Wanted: the cutting plate of a perforating tool, 20 a year. It works against 5 mm punches in 2 mm aluminium or 1 mm steel. Datum: the tool's plan centre, on the shoe below; x/y in mm.

- Punches: four rows 6.93 apart about y 0, 43, 44, 43 and 44 from the front, pitch 8, centred on x 40. They enter 2 mm at most and press with 770 kN in all.
- The shoe has a 356 × 32 slug opening at 40/0, M10 threads at x −330 to 220 every 110, y ±55, and 10 mm dowels at −250/−20 and 250/20.
- Guide bushes, 22 × 25 with 25 × 3 heads below, at −365/±55 and 285/±55, must line up with the upper tool's pins.
- 30 mm posts pass at −286/±20; M6 screws at −205.2/±32 and 285.2/±32.
- Gauge pins, 4.8 mm with 7 × 4 heads below, at −132/38.1 and 212/38.1.
- Sharpening removes 4 mm in all.
- Room: x −390 to 320.
- Two M12 lifting eyes.

A cutting edge that must survive repeated sharpening calls for D2 at 60 HRC. The plate is milled and drilled soft, air-hardened and ground. The punch holes, bush seats, dowel holes and gauge pin holes are then wire-cut in one setting, so hardening cannot shift them. D2 can grow by about 0.05%, which is 0.3 mm over the 650 mm between bushes, and their seats give only 0.05 mm a side.

The punch holes are 5.2 mm, giving 0.1 mm a side: 5% of the aluminium, 10% of the steel. The straight land is 7 mm, so 3 mm remains after sharpening. Below it a 6 mm relief frees the slugs.

The plate is 35 mm thick because it bridges the 32 mm opening with only 2 mm between reliefs. It stays in one piece, since a joint would halve the 2.8 mm webs at the edge.

Screw counterbores are 14 mm deep for 10 mm heads, so the heads are still flush after 4 mm is ground off. Bush seats are 22.1 mm, which lets the bushes be bonded while they sit on their pins. Recesses below are 0.5 mm deeper than the heads in them. The two M12 lifting threads go right through and also jack the plate off its dowels.

CAD program (CadQuery, mm):

```python
"""Die plate."""

from math import radians, sin
import cadquery as cq

SHOE_L = 780
CORNER, EDGE, MOUTH = 1.5, 1, 0.5  # chamfers of upright corners, edges, and the mouths of holes and pockets
BREAK = 0.3  # chamfer at the ends of a face whose long edges lie tight on the next plate
SHEET_W = 460
HOLE_D, PITCH, ROWS, PER_ROW = 5, 8, 4, 44
ROW_STEP = PITCH * sin(radians(60))
FIELD_X = 40  # middle of the punch field
STACK_L, STACK_W = 695, 150
STACK_X = (STACK_L - SHOE_L) / 2
DIE_T = 35
DIE_HOLE_D, LAND = HOLE_D + 0.2, 7  # cutting clearance of 0.1 a side; 3 of the land outlast the sharpening
RELIEF_D = 6  # stepped relief below the land
HEAD_ROOM = 0.5  # keeps the heads of die bushes and gauge pins inside the die plate's underside
HEAD_H = 4
SCREW_CLEAR = 11
CBORE_D, CBORE_DEPTH = 17, 14
DOWEL_D = 10
HOIST_D = 12
DIE_HOIST_XS = (-330, 240)
BOND_GAP = 0.1
PIN_XS = (-365, 285)
PIN_Y = 55
LINER_D = 22
LINER_HEAD_H = 3
LINER_CBORE_D = 26
LINER_SEAT_D = LINER_D + BOND_GAP
SHEET_PLAY = 0.4
GUIDE_SCREW_X = 15
GUIDE_SCREW_Y = 32
GAUGE_D = 4.8
GAUGE_FIT = 0.02
GAUGE_CBORE_D = 8
FEED = ROWS * ROW_STEP
STOP_XS = (-286, 340)
STOP_Y = 20
STOP_CLEAR = 32
SMALL_CLEAR = 6.6


def pairs(xs, y):
    """Places on both sides of the centre line."""
    return [(x, side * y) for x in xs for side in (-1, 1)]


def hole_rows(middle):
    """The rows of the pattern from front to back; every other one is a hole shorter."""
    counts = [PER_ROW - 1 + row % 2 for row in range(ROWS)]
    return [[(middle + (k - (n - 1) / 2) * PITCH, (row - (ROWS - 1) / 2) * ROW_STEP) for k in range(n)]
            for row, n in enumerate(counts)]


PUNCH_ROWS = hole_rows(FIELD_X)
PUNCHES = sum(PUNCH_ROWS, [])
DIE_HOISTS = [(x, 0) for x in DIE_HOIST_XS]
PINS = pairs(PIN_XS, PIN_Y)
DIE_SCREWS, DIE_DOWELS = pairs(range(-330, 221, 110), 55), [(-250, -20), (250, 20)]
GUIDE_XS = {side: FIELD_X + side * (SHEET_W + SHEET_PLAY) / 2 for side in (-1, 1)}
GUIDE_SCREWS = pairs([x + side * GUIDE_SCREW_X for side, x in GUIDE_XS.items()], GUIDE_SCREW_Y)
GAUGES = [(x, y + FEED) for x, y in (PUNCH_ROWS[-1][0], PUNCH_ROWS[-1][-1])]
STOPS = pairs(STOP_XS, STOP_Y)
STACK_STOPS = STOPS[:2]  # the left pair stands in holes through the plates

UNDERSIDE = cq.Workplane("XY")
TOP = cq.Workplane("XY", origin=(0, 0, DIE_T))

outline = (
    cq.Workplane("XY")
    .rect(STACK_L, STACK_W)
    .extrude(DIE_T)
    .edges("|Z").chamfer(CORNER)
)
plate = (
    cq.Workplane("XY")
    .box(STACK_L, STACK_W, DIE_T, centered=(True, True, False))
    .faces("<Z").edges("|Y").chamfer(BREAK)
    .faces(">Z").edges().chamfer(EDGE)
    .intersect(outline)
    .translate((STACK_X, 0, 0))
)

die = (
    plate.copyWorkplane(TOP)
    .pushPoints(DIE_SCREWS).cskHole(CBORE_D, CBORE_D + 2 * MOUTH, 90, CBORE_DEPTH)
    .pushPoints(DIE_SCREWS).hole(SCREW_CLEAR)
    .pushPoints(STACK_STOPS).hole(STOP_CLEAR)
    .pushPoints(PINS).cskHole(LINER_SEAT_D, LINER_SEAT_D + 2 * MOUTH, 90)
    .pushPoints(DIE_DOWELS).hole(DOWEL_D)
    .pushPoints(DIE_HOISTS).cskHole(HOIST_D, HOIST_D + 2 * MOUTH, 90)  # they also jack it off its dowels
    .pushPoints(GUIDE_SCREWS).hole(SMALL_CLEAR)
    .pushPoints(GAUGES).hole(GAUGE_D + GAUGE_FIT)
    .pushPoints(PUNCHES).hole(DIE_HOLE_D)
)
die = (
    die.copyWorkplane(UNDERSIDE)
    .pushPoints(PINS).circle(LINER_CBORE_D / 2).cutBlind(LINER_HEAD_H + HEAD_ROOM)
    .pushPoints(GAUGES).circle(GAUGE_CBORE_D / 2).cutBlind(HEAD_H + HEAD_ROOM)
    .pushPoints(PUNCHES).circle(RELIEF_D / 2).cutBlind(DIE_T - LAND)
)

result = die
```
